Eight bolts hold a rover's wheel to its drive shaft, and they come out whenever the wheel does. One common washer goes under all the heads.

- Seat: a recess in the aluminium hub, 74 mm across and 8 deep, with a 40 mm hole in the middle.
- Bolts: M8 × 30 socket heads, 13 mm across, on a 56 mm circle.
- Below the washer each bolt passes 14 mm of hub, then enters a threaded flange 13 mm thick. It must not come out behind the flange, where it would push a bearing sleeve off its seat.
- Clamp load: 6 kN a bolt.
- Visible from outside; sandy.
- Yearly need: four.

Bolt length settles the thickness. Without a washer, 16 mm of bolt would enter a 13 mm flange and press on the sleeve behind it. At 4 mm thick, 12 mm enters: nearly the whole thread is used, and the tip stays 1 mm inside.

The ring is 73 mm across, so it drops into the recess with 0.5 mm all round. Eight 9 mm holes on the 56 mm circle leave 4 mm of metal to the edge, and a 20 mm hole is left in the middle. Under a head, 6 kN on 69 mm² is 87 MPa, which 6061-T6 bears. The turning heads now scuff this ring and not the hub, and it is cheap to replace.

It is a flat profile with no fits, so it is laser-cut from plate and painted black.

The model, in FreeCAD:

```python
"""Hub washer."""

import FreeCAD as App
import Part
from FreeCAD import Vector

HUB_RING_T = 4
WHEEL_BOLTS = 8
WHEEL_BOLT_R = 28
HUB_WASHER_D = 73
CLEAR = {3: 3.4, 4: 4.5, 5: 5.5, 6: 6.6, 8: 9, 10: 11, 12: 13}


def holes(places, d, depth):
    """Holes that go down from each place."""
    return [Part.makeCylinder(d / 2, depth, p, Vector(0, 0, -1)) for p in places]


def ring_of(radius, count, z=0, start=0):
    turn = App.Rotation(Vector(0, 0, 1), 0)
    places = []
    for k in range(count):
        turn = App.Rotation(Vector(0, 0, 1), start + 360 * k / count)
        places.append(turn.multVec(Vector(radius, 0, z)))
    return places


def make_ring(bore, outside, length):
    return Part.makeCylinder(outside / 2, length).cut(Part.makeCylinder(bore / 2, length))


part = make_ring(20, HUB_WASHER_D, HUB_RING_T)
part = part.cut(holes(ring_of(WHEEL_BOLT_R, WHEEL_BOLTS, HUB_RING_T), CLEAR[8], HUB_RING_T))

result = part
Part.show(result)
```
